An inspection table holds a flat carrier of parts in a shallow pocket. This pin makes sure that the carrier goes in only one way round.

- Table: aluminium, with a reamed hole of 3 mm, 3.3 mm deep, square to its top face. The hole's centre is 4 mm outside the pocket's edge, and the pin must not reach over the pocket.
- Carrier: an ear 2 mm thick lies on the top face. Its notch, 7 mm wide, drops over the pin.
- Operators lower the carrier by hand many times a day, often slightly askew. The notch should find the pin by itself and not scratch.
- Worst load: 50 N sideways from a hand, anywhere on the ear's thickness.
- The pin stays in for good. Clean, dry room.
- 25 a year.

The pin has to guide a notch, take a sideways push and never come loose. I turn it from 303 stainless, which needs no coating that could rub off on the carrier.

The head is 5.5 mm across, so the 7 mm notch has 0.75 mm each side, and 1.25 mm remain to the pocket's edge. It is 3.5 mm high. The lower 2 mm are straight, the full thickness of the ear, and the top 1.5 mm are rounded to lead the notch on.

The shank is knurled to 3.1 mm across its crests and pressed into the 3 mm hole. It is 3 mm long, so the head's underside seats on the table before the shank meets the bottom. A 0.3 mm chamfer starts it straight. With 50 N at 2 mm height the shank bends at 100 N mm / 2.65 mm³ = 38 MPa, which 303 takes easily.

The knurl's size keeps the pin from coming loose. A 3 mm hole reamed to H7 may come out at 3.01 mm, and a knurl of only 3.01 mm would then grip nothing. At 3.1 mm the crests bite at least 0.09 mm on the diameter into the aluminium.

The part in CadQuery (millimetres):

```python
"""Carrier pin."""

import cadquery as cq

PIN_D = 3
PIN_L = 3
PIN_HEAD = 5.5
PIN_HEAD_H = 3.5
PIN_ROUND = 1.5
PIN_SHANK, PIN_CHAMFER = PIN_D + 0.1, 0.3  # across the knurl's crests, which bite as it is pressed in

result = (
    cq.Workplane("XY")
    .circle(PIN_HEAD / 2)
    .extrude(PIN_HEAD_H)
    .faces(">Z")
    .edges()
    .fillet(PIN_ROUND)
    .union(
        cq.Workplane("XY")
        .circle(PIN_SHANK / 2)
        .extrude(-PIN_L)
        .faces("<Z")
        .edges()
        .chamfer(PIN_CHAMFER)
    )
)
```
